Between the side of a welded hollow beam, straight only to about 2 mm, and a hardened guide rail there must be a true face for the rail to lie on. The rail is 2,000 mm long, 50 high and 25 thick; it has holes for M10 screws every 125 mm, the first 62.5 mm from its end, and for 8 mm dowels 32 mm from each end, all on its centreline. A roller on the rail's top edge overhangs the rail by 5 mm toward the beam and must run clear of it, and up to 23 kN presses down on the rail within a length of 1,150 mm; the yearly need is 1,600.

I use S235 flat bar, because it welds to the beam without trouble and only has to hold threads. It goes on with spare thickness and is milled and ground after the beam has been stress-relieved, so the beam's 2 mm of error is cut away here and not in the rail.

The finished seat is 2,000 × 40 × 12 mm. At 12 mm thick it keeps the roller's overhang 7 mm off the beam, and gives the M10 screws about one diameter of thread. At 40 mm high it stays 5 mm inside both running edges of the rail, which leaves room for the weld.

Sixteen M10 threads go right through at 125 mm pitch. The two 8 mm dowel holes are reamed through the rail's own holes once it has been lined up, so their pitch need not agree beforehand; the threads need only meet the rail's screw holes within the screws' play.

The part in build123d (millimetres):

```python
"""Long rail seat, laid flat: x runs along it from one end, y over its height from the centreline, and z from the beam's side out to the rail."""

import math
from typing import NamedTuple
from build123d import *

PITCH = {3: 0.5, 4: 0.7, 5: 0.8, 6: 1, 8: 1.25, 10: 1.5, 12: 1.75, 16: 2, 20: 2.5, 30: 2}
WASHERS = {8: (8.4, 16, 1.6), 10: (10.5, 20, 2), 12: (13, 24, 2.5)}  # ISO 7089: bore, outside, thickness
DRILL_POINT = 140


class Bolts(NamedTuple):
    """A set of screws: thread, length, thickness that they clamp to the joint's face, and places on that face."""
    d: int
    length: int
    grip: float
    points: list
    standard: str = "ISO4762"
    washer: bool = False

    @property
    def head(self):
        return self.grip + (WASHERS[self.d][2] if self.washer else 0)


class Dowels(NamedTuple):
    """A set of dowels: diameter, length, how much of it lies under the joint's face, places on that face, and the oversize of the holes above it."""
    d: int
    length: int
    sunk: float
    points: list
    play: float = 0


class Drilled(NamedTuple):
    """Like holes. Each mouth's z points out of the metal; sink is a counterbore (diameter, depth), and beyond the depth of a passage that goes on past a thread."""
    mouths: list
    d: float
    depth: float
    kind: str = "drill"
    through: bool = False
    sink: tuple = None
    pitch: float = 0
    beyond: float = 0
    tip: float = DRILL_POINT

    @property
    def drill_d(self):
        return {"drill": self.d, "tap": round(self.d - self.pitch + 0.01, 1), "ream": round(self.d, 1) - 0.25}[self.kind]

    @property
    def drill_depth(self):
        return self.beyond or self.depth + (0 if self.through else {"drill": 0, "tap": 2 * self.pitch, "ream": 1.5}[self.kind])


def grid(xs, ys):
    return [(x, y) for x in xs for y in ys]


def level(z):
    return Pos(0, 0, z)


def spots(face, points):
    return [face * Pos(x, y) for x, y in points]


def tapped(face, bolts, through=0):
    """Threads under a joint's face, blind or through a wall of that thickness."""
    depth = through or math.ceil(bolts.length - bolts.head + 1.5 * PITCH[bolts.d])
    return Drilled(spots(face, bolts.points), bolts.d, depth, "tap", bool(through), None, PITCH[bolts.d])


def reamed_under(face, dowels, through=0):
    """Dowel holes under a joint's face, blind or through a wall of that thickness."""
    return Drilled(spots(face, dowels.points), dowels.d, through or dowels.sunk + 1, "ream", bool(through))


SCREW_PITCH = 125
RAIL_LENGTH = 2000
SEAT_W = 40
SEAT_T = 12


def screw_row(length, y=0):
    return [(SCREW_PITCH * (k + 0.5), y) for k in range(length // SCREW_PITCH)]


RAIL_BOLTS = Bolts(10, 25, 14, screw_row(RAIL_LENGTH))
DOWEL_INSET = 32
RAIL_DOWELS = Dowels(8, 30, SEAT_T - 1, grid((DOWEL_INSET, RAIL_LENGTH - DOWEL_INSET), [0]))
LONG_SEAT = RAIL_LENGTH


def traced(corners, closed=True):
    """Lines and arcs through corners (x, y[, radius])."""
    points, runs = [Vector(c[0], c[1]) for c in corners], []
    for k, corner in enumerate(corners):
        here = points[k]
        if len(corner) < 3:
            runs.append([here])
            continue
        back, on = (points[k - 1] - here).normalized(), (points[(k + 1) % len(points)] - here).normalized()
        half = math.acos(back.dot(on)) / 2
        reach = corner[2] / math.tan(half)
        runs.append([here + back * reach, here + (back + on).normalized() * (corner[2] / math.sin(half) - corner[2]), here + on * reach])
    return linked(runs, closed)


def linked(runs, closed=True):
    """Edges through points and three-point arcs, with lines between them."""
    edges = []
    for k, run in enumerate(runs):
        if len(run) == 3:
            edges.append(Edge.make_three_point_arc(*run))
        after = runs[(k + 1) % len(runs)][0]
        if (closed or k + 1 < len(runs)) and (after - run[-1]).length > 1e-6:
            edges.append(Edge.make_line(run[-1], after))
    return edges


def upward(edges):
    face = Face(Wire(edges))
    return face if face.normal_at().Z > 0 else Face(Wire([edge.reversed() for edge in reversed(edges)]))


def outline(corners):
    return upward(traced(corners))


def hole_section(holes):
    r, core, bottom = holes.d / 2, holes.drill_d / 2, holes.drill_depth
    mouth = [(holes.sink[0] / 2, 1), (holes.sink[0] / 2, -holes.sink[1]), (r, -holes.sink[1])] if holes.sink else [(r, 1)]
    if holes.through:
        end = [(r, -holes.depth - 0.5), (0, -holes.depth - 0.5)]
    else:
        end = [(r, -holes.depth), (core, -holes.depth), (core, -bottom), (0, -bottom - core / math.tan(math.radians(holes.tip / 2)))]
    return Plane.XZ * outline([(0, 1), *mouth, *end])


def drill(*sets):
    """Cuts sets of holes in the part that is being built."""
    for holes in sets:
        with Locations(*holes.mouths):
            add(Solid.revolve(hole_section(holes), 360, Axis.Z), mode=Mode.SUBTRACT)


def rail_seat_holes(length):
    dowels = [(start + x, y) for start in range(0, length, RAIL_LENGTH) for x, y in RAIL_DOWELS.points if start + x < length]
    return [tapped(level(SEAT_T), RAIL_BOLTS._replace(points=screw_row(length)), SEAT_T), reamed_under(level(SEAT_T), RAIL_DOWELS._replace(points=dowels), SEAT_T)]


length = LONG_SEAT

with BuildPart() as seat:
    Box(length, SEAT_W, SEAT_T, align=(Align.MIN, Align.CENTER, Align.MIN))
    drill(*rail_seat_holes(length))

result = seat.part
```
